Design the bearing block on which a robot's lift arm turns. One a year.

Datum: the horizontal lift axis, where it crosses the centre plane of the post below.
- Post: an upright box tube, inside 47 mm along the axis and 22 mm across it. Its open top is 34.5 mm below the axis. Two 5.5 mm cross holes lie 52.5 mm below the axis, 13 mm in front of and behind the centre plane.
- Bearings: two of 20 x 32 x 7 mm on a spindle with a collar between them. Spindle and bearings go in together from the rear.
- Rear: a 50 mm square motor plate with 4.5 mm holes, 19.5 mm from the axis both ways.
- Front: the arm turns 25 mm in front of the centre plane.

The arm and its load weigh 35 N, acting 340 mm in front of the block when the jaws hold a load 160 mm wide. Peak torque about the axis is 20 N m.

The arm hangs far out in front, so the bearings should stand as far apart as the post allows. I make the block 46.6 mm long, a sliding fit in the tube's 47 mm, which puts the bearing centres 37 mm apart. The front one then carries about 360 N, little for its size.

It is milled from 6061-T6. One 32 mm bore from the rear takes both bearings in line and stops at a 2.5 mm lip in front. The motor plate closes the rear on four M4 threads.

Below the 50 mm square body a leg, 21.6 mm wide, drops 35 mm into the post. It fills the tube, so two M5 cross bolts can be tightened without crushing the walls. At the leg, 20 N m on 46.6 x 21.6² / 6 = 3,620 mm³ is 5.5 MPa. A 9 mm radius eases the step into the body.

The part in FreeCAD (millimetres):

```python
"""Lift housing.

The origin is on the lift axis at the block's front face, 23.3 mm in front of the datum; z runs to the rear and y up.
LIFT_X, LIFT_POST_Y and LIFT_Z are the datum's place on the robot.
"""

import FreeCAD as App
import Part
from FreeCAD import Vector
import math

X, Y, Z = Vector(1, 0, 0), Vector(0, 1, 0), Vector(0, 0, 1)
SIDES = (1, -1)
QUARTERS = [(1, -1), (-1, -1), (1, 1), (-1, 1)]


def at(point, z=Z, x=None):
    """A place at point whose z axis, and x axis if given, point those ways."""
    turn = App.Rotation(x, z.cross(x), z, "ZXY") if x else App.Rotation(Z, z)
    return App.Placement(Vector(*point), turn)


TUBE, WALL = 25, 1.5  # frame tube
CLEARANCE = {3: 3.4, 4: 4.5, 5: 5.5, 6: 6.6, 8: 9}
PITCH = {3: 0.5, 4: 0.7, 5: 0.8, 6: 1, 8: 1.25}
LEAD_IN = 0.5  # chamfer at the mouth of a seat
MOTOR_PLATE_T = 5
LIFT_X, LIFT_Z = -237, 298.5
LIFT_POST_Y = 181
LIFT_POST_TOP = 264
HOUSING, HOUSING_T, HOUSING_LEG, HOUSING_LIP, HOUSING_SCREW = 50, 46.6, 70, 2.5, 19.5
HOUSING_FRONT = LIFT_POST_Y - HOUSING_T / 2
HOUSING_REAR = LIFT_POST_Y + HOUSING_T / 2
LIFT_BEARING = (20, 32, 7)  # 6804
CHEEK_X = LIFT_X - TUBE / 2
LIFT_HOUSING = at((LIFT_X, HOUSING_FRONT, LIFT_Z), Y, -X)
HOUSING_BOLTS = [at((CHEEK_X, LIFT_POST_Y + s * 13, LIFT_POST_TOP - 18), -X) for s in SIDES]
LIFT_FACE = at((LIFT_X, HOUSING_REAR + MOTOR_PLATE_T, LIFT_Z), -Y, X)
LIFT_PLATE_SCREWS = [LIFT_FACE * at((sx * HOUSING_SCREW, sy * HOUSING_SCREW, 0), -Z) for sx, sy in QUARTERS]


def drill(piece, seat, pattern, d, depth):
    """Holes under the fasteners of pattern, to depth below their heads, in the piece that sits at seat."""
    hole = Part.makeCylinder(d / 2, depth, Vector(0, 0, -depth))
    return piece.cut([hole.transformed((seat.inverse() * place).toMatrix()) for place in pattern])


def tap_blind(piece, seat, pattern, size, depth):
    """Blind threads, with the tap drill three pitches deeper."""
    piece = drill(piece, seat, pattern, size, depth)
    return drill(piece, seat, pattern, round(size - PITCH[size], 1), depth + 3 * PITCH[size])


def outline(points, radius=2):
    """A polygon with rounded corners; a third number at a corner is its own radius."""
    corners = [Vector(p[0], p[1], 0) for p in points]
    arcs = []
    for i, p in enumerate(points):
        r = p[2] if len(p) > 2 else radius
        corner = corners[i]
        back = (corners[i - 1] - corner).normalize()
        ahead = (corners[(i + 1) % len(corners)] - corner).normalize()
        half_angle = back.getAngle(ahead) / 2
        reach = r / math.tan(half_angle)
        middle = corner + (back + ahead).normalize() * (r / math.sin(half_angle) - r)
        arcs.append((corner + back * reach, middle, corner + ahead * reach))
    edges = []
    for i, arc in enumerate(arcs):
        edges.append(Part.LineSegment(arcs[i - 1][2], arc[0]).toShape())
        edges.append(Part.Arc(*arc).toShape())
    return Part.Face(Part.Wire(edges))


half, leg = HOUSING / 2, (TUBE - 2 * WALL - 0.4) / 2
housing = outline([(-leg, -HOUSING_LEG, 1), (leg, -HOUSING_LEG, 1), (leg, -half, 9), (half, -half), (half, half), (-half, half), (-half, -half), (-leg, -half, 9)], 4).extrude(Vector(0, 0, HOUSING_T))
housing = housing.cut(Part.makeCylinder(LIFT_BEARING[1] / 2 - 2, HOUSING_T))
housing = housing.cut(Part.makeCylinder(LIFT_BEARING[1] / 2, HOUSING_T - HOUSING_LIP, Vector(0, 0, HOUSING_LIP)))
housing = housing.cut(Part.makeCone(LIFT_BEARING[1] / 2 - LEAD_IN, LIFT_BEARING[1] / 2 + LEAD_IN, 2 * LEAD_IN, Vector(0, 0, HOUSING_T - 2 * LEAD_IN)))
housing = tap_blind(housing, LIFT_HOUSING, LIFT_PLATE_SCREWS, 4, MOTOR_PLATE_T + 10)
housing = drill(housing, LIFT_HOUSING, HOUSING_BOLTS, CLEARANCE[5], TUBE)

result = housing.removeSplitter()
Part.show(result)
```
